- Needed: 20,000 a year. Closes a pool-filter valve's housing, guides the stem and locks the handle every 60° from 0°.
- Heights are from the housing joint.
- Housing: mouth 186 mm, ledge at −8.4; ten M6 screws on 207 mm from 90°; O-ring 175 × 3.55. Just below the joint is an index rib, 5.5 mm wide, at x = −36 with its face at y = −93. A mark on the cover must line up with it, since the screws alone allow ten positions.
- Stem: 24 mm, with O-rings at −2.5 and 4.5 in 18.5 mm grooves. It rises 4 mm; then its 28 mm shoulder, at −13 when down, must stop.
- A spring pushes up at height 7 through washers of 46 × 33 mm, with up to 460 N.
- Handle: a 44 mm washer lies at 12, under a 50 mm ball. Its nose, 8.8 mm wide and 33 mm out, locks with the tip at 17, or 9 mm lower if the grip is raised. A winter place at 90° holds it at 22.
- Moving parts outside the spring reach −33.
- Water: 3.5 bar from below.

Water lifts the cover with π × 93² × 0.35 = 9.5 kN. A flat 4 mm skin would see about 140 MPa, so 20 radial ribs and two hoops make the section 37 to 48 mm deep under the flat top. They deepen towards the middle and end at −25, clear of the moving parts.

It is moulded in ABS in a two-half tool, so every notch opens upward and every rib downward.

The spigot is 180.4 mm across. It leaves 2.8 mm for the O-ring's cord, a squeeze of about 20%, while the flanges close hard on each other.

A boss around the stem's bore, 24.3 mm at its top, ends at −9 and stops the shoulder after 4 mm. It also centres the spring's washers.

Six notches, 9 mm wide with lead-ins, hold the nose. They are 16.5 mm deep, so that it can sink when the grip is raised. The winter notch is only 2 mm deep.

CAD program (CadQuery, mm):

```python
"""Cover."""

import cadquery as cq
import math

WALL, RIB, WEB, PLAY = 4, 3, 2, 0.3
DRAFT, MORE_DRAFT = 0.5, 0.7
LEAN = math.tan(math.radians(DRAFT))
SETTINGS = {"filter": 0, "waste": -60, "closed": -120, "backwash": 180, "recirculate": 120, "rinse": 60}
JOINT_Z = 186
GUIDE_Z = 177
WELL_Z = 198
PORT_X = 36
MOUTH_R = 93
SPIGOT_R = 90.2
BOLTS, BOLT_R, BOLT_HOLE = 10, 103.5, 6.6
LUG_R, LUG_FLANK, VALLEY_R, SEAM = 9, 40, 22, 0.6
SKIRT = 2.3
BOLT_BOSS = 12
INDEX_W = 5.5
INDEX_Y = 93
INDEX_UP = 3
FLANGE_H, TOP_H, RING_H = 13.5, 23, 24
BAND_R, TOP_R, RING_R, SEGMENTS = 90, 81, 40.5, 24
WELL_R, WELL_MOUTH_R = 26.5, 29.5
NOTCH_W, NOTCH_R, NOTCH_LEAD = 9, 36.5, 2
NOTCH_DEPTH, NOTCH_FOOT, WINTER_DEPTH, WINTER_L = 16.5, 27, 2, 15
SINK_D, SINK_DEPTH = 13, 2.5
PIP, PIP_D = (45.5, -26.5), 3
SPIGOT_L, SPIGOT_STEP, WELL_FLOOR = 12, 4, 5
RIBS, RIB_DROP, HOOP_R, HOOP_T = 2 * BOLTS, 25, 63, 3.5  # the ribs deepen toward the inner hoop
STEM_D = 24
SLIP_D = 46
SLIP_BORE = 33


def turns(angles):
    """Places turned about z."""
    return [cq.Location((0, 0, 0), (0, 0, 1), angle) for angle in angles]


BOLT_PLACES = [turn * cq.Location((BOLT_R, 0, 0)) for turn in turns(90 + k * 360 / BOLTS for k in range(BOLTS))]


def copies(tool, places):
    """A copy of the tool at each place."""
    return cq.Workplane(obj=cq.Compound.makeCompound([tool.val().moved(place) for place in places]))


def turned(*corners):
    """A solid of revolution about z through corners (r, z)."""
    return cq.Workplane("XZ").polyline(corners).close().revolve(360, (0, 0, 0), (0, 1, 0))


def polar(r, angle):
    return r * math.cos(math.radians(angle)), r * math.sin(math.radians(angle))


def sector(inner, outer, start, end, inset, corner):
    """A sector of a ring, with its straight sides set in and its corners rounded."""
    x, y = polar(inset / math.sin(math.radians((end - start) / 2)), (start + end) / 2)
    (x1, y1), (x2, y2) = polar(2 * outer, start), polar(2 * outer, end)
    return (
        cq.Sketch()
        .circle(outer)
        .circle(inner, mode="s")
        .polygon([(x, y), (x + x1, y + y1), (x + x2, y + y2), (x, y)], mode="i")
        .vertices()
        .fillet(corner)
        .reset()
    )


def star(inset=0, valley_r=VALLEY_R):
    """The flange: lugs with scallops between them."""
    flank, half = BOLT_R * math.cos(math.radians(LUG_FLANK)) + LUG_R - inset, 180 / BOLTS
    tip = flank / math.cos(math.radians(LUG_FLANK))
    valley = flank / math.cos(math.radians(LUG_FLANK - half))
    corners = [polar(r, 90 + k * half) for k, r in enumerate([tip, valley] * BOLTS)]
    return (
        cq.Sketch()
        .polygon(corners + corners[:1])
        .vertices()
        .filter(lambda v: v.Center().Length > BOLT_R)
        .fillet(LUG_R - inset)
        .reset()
        .vertices()
        .filter(lambda v: v.Center().Length < BOLT_R)
        .fillet(valley_r)
        .reset()
    )


def flange_pockets(rim, valley_r):
    """Core a flange from the joint; two ribs tie each screw's boss to the rim"""
    return (
        star(SKIRT, valley_r)
        .push(BOLT_PLACES)
        .rect(2 * BOLT_BOSS, BOLT_BOSS, mode="s")
        .reset()
        .push([place * cq.Location((-BOLT_BOSS, 0, 0)) for place in BOLT_PLACES])
        .rect(BOLT_BOSS, BOLT_BOSS - 2 * RIB)
        .reset()
        .circle(rim, mode="s")
        .reset()
        .vertices()
        .filter(lambda v: v.Center().Length < rim + 0.01 and abs(v.Center().y) > 1)
        .fillet(0.7)
        .reset()
    )


floor, guide, roof = WELL_Z - JOINT_Z, GUIDE_Z - JOINT_Z, TOP_H - WALL
bore, inner, step, under = (STEM_D + PLAY) / 2, SPIGOT_R - SKIRT, MOUTH_R - PLAY, floor - WELL_FLOOR

# Flange, spigot and dome
cover = (
    cq.Workplane()
    .placeSketch(star())
    .extrude(FLANGE_H, taper=MORE_DRAFT)
    .faces(">Z")
    .edges()
    .fillet(1)
    .faces("<Z")
    .edges()
    .chamfer(SEAM)
)
dome = turned(
    (0, -RIB_DROP), (NOTCH_R + WALL + 1, -RIB_DROP), (SPIGOT_R - 0.1, -SPIGOT_L), (SPIGOT_R, -SPIGOT_STEP),
    (step - 0.05, -SPIGOT_STEP), (step, 0), (BAND_R, FLANGE_H), (TOP_R, TOP_H), (RING_R, TOP_H), (RING_R - 1.5, RING_H),
    (0, RING_H),
)
cover = cover.union(dome.edges(cq.selectors.NearestToPointSelector((0, 0, -SPIGOT_L))).fillet(1))

# Underside: the stem's guide and the spring's seat, then cells between radial ribs and two hoops
cover = cover.cut(turned(
    (0, guide), (SLIP_BORE / 2 - 0.35, guide), ((SLIP_BORE - PLAY) / 2, under), (NOTCH_R, under),
    (NOTCH_R + 0.3, -RIB_DROP), (0, -RIB_DROP),
))
cells = (
    cq.Workplane(origin=(0, 0, -RIB_DROP))
    .placeSketch(
        sector(NOTCH_R + HOOP_T, HOOP_R - HOOP_T / 2, 0, 360 / RIBS, WEB / 2, 0.7),
        sector(HOOP_R + HOOP_T / 2, inner, 0, 360 / RIBS, WEB / 2, 0.7),
    )
    .extrude(roof + RIB_DROP, taper=DRAFT)
    .cut(turned((TOP_R - 1.5, roof), (BAND_R, FLANGE_H - 5.5), (BAND_R, roof)))
)
cover = cover.cut(copies(cells, turns(k * 360 / RIBS for k in range(RIBS))))
pocket = (
    cq.Workplane(origin=(0, 0, under))
    .placeSketch(sector(WELL_R + WALL, NOTCH_R - 0.3, 0, 60, NOTCH_W / 2 + RIB, 1.2))
    .extrude(roof - under, taper=1)
)
cover = cover.cut(copies(pocket, turns(SETTINGS.values())))

# The well and the stem's bore
cover = cover.cut(turned(
    (0, guide), (bore + 0.7, guide), (bore + (floor - guide) * LEAN, guide + 1.5), (bore, floor), (WELL_R, floor),
    (WELL_R + 1, RING_H - NOTCH_LEAD), (WELL_MOUTH_R, RING_H), (0, RING_H),
))

# A notch with lead-ins for each setting, its floor hanging below the well's; and the shallow winter notch
low = RING_H - NOTCH_DEPTH - RIB
pad = (
    cq.Workplane("XZ")
    .polyline([(SLIP_D / 2 + 1, under), (NOTCH_FOOT - 1, low), (NOTCH_R + 1, low), (NOTCH_R + 1, under)])
    .close()
    .extrude(NOTCH_W / 2 + SKIRT, both=True)
)
cover = cover.union(copies(pad, turns(SETTINGS.values())))
sections = [
    cq.Workplane(origin=(foot, 0, RING_H - depth)).rect(r - foot, w, centered=(False, True)).val()
    for depth, foot, r, w in (
        (NOTCH_DEPTH, NOTCH_FOOT, NOTCH_R - 0.6, NOTCH_W),
        (NOTCH_LEAD, NOTCH_FOOT / 2, NOTCH_R - 0.4, NOTCH_W + PLAY),
        (0, NOTCH_FOOT / 2, NOTCH_R, NOTCH_W + 2 * NOTCH_LEAD),
    )
]
notch = cq.Workplane(obj=cq.Solid.makeLoft(sections, True))
cover = cover.cut(copies(notch, turns(SETTINGS.values())))
winter = (
    cq.Workplane(origin=(0, NOTCH_R - WINTER_L / 2, RING_H - WINTER_DEPTH))
    .box(NOTCH_W + 1, WINTER_L, WINTER_DEPTH, centered=(True, True, False))
    .edges("|Z")
    .fillet(2)
)
cover = cover.cut(winter)

# Grooves part the band into segments
band = cq.Vector(TOP_R - BAND_R, 0, TOP_H - FLANGE_H)
vee = (
    cq.Workplane(origin=(0, 0, FLANGE_H))
    .polyline([(BAND_R - 0.8, 0), (BAND_R + 0.4, -1), (BAND_R + 0.4, 1)])
    .close()
    .val()
)
groove = cq.Workplane(obj=cq.Solid.extrudeLinear(vee, [], band))
cover = cover.cut(copies(groove, turns(k * 360 / SEGMENTS for k in range(SEGMENTS))))

# The gate's pip and the index mark
cover = cover.union(cq.Workplane(origin=(*PIP, TOP_H)).circle(PIP_D / 2).extrude(RING_H - TOP_H))
cover = cover.union(
    cq.Workplane(origin=(-PORT_X, -INDEX_Y, 0)).box(INDEX_W, RIB, INDEX_UP, centered=(True, False, False))
)

# Screw holes, sunk for the heads
sunk = FLANGE_H - SINK_DEPTH
hole = turned(
    (0, 0), (BOLT_HOLE / 2 + 0.1, 0), (BOLT_HOLE / 2, sunk), (SINK_D / 2, sunk), (SINK_D / 2, FLANGE_H), (0, FLANGE_H)
)
cover = cover.cut(copies(hole, BOLT_PLACES))
cover = cover.cut(
    cq.Workplane().placeSketch(flange_pockets(step, VALLEY_R + SKIRT)).extrude(FLANGE_H - WALL, taper=MORE_DRAFT)
)

result = cover
```
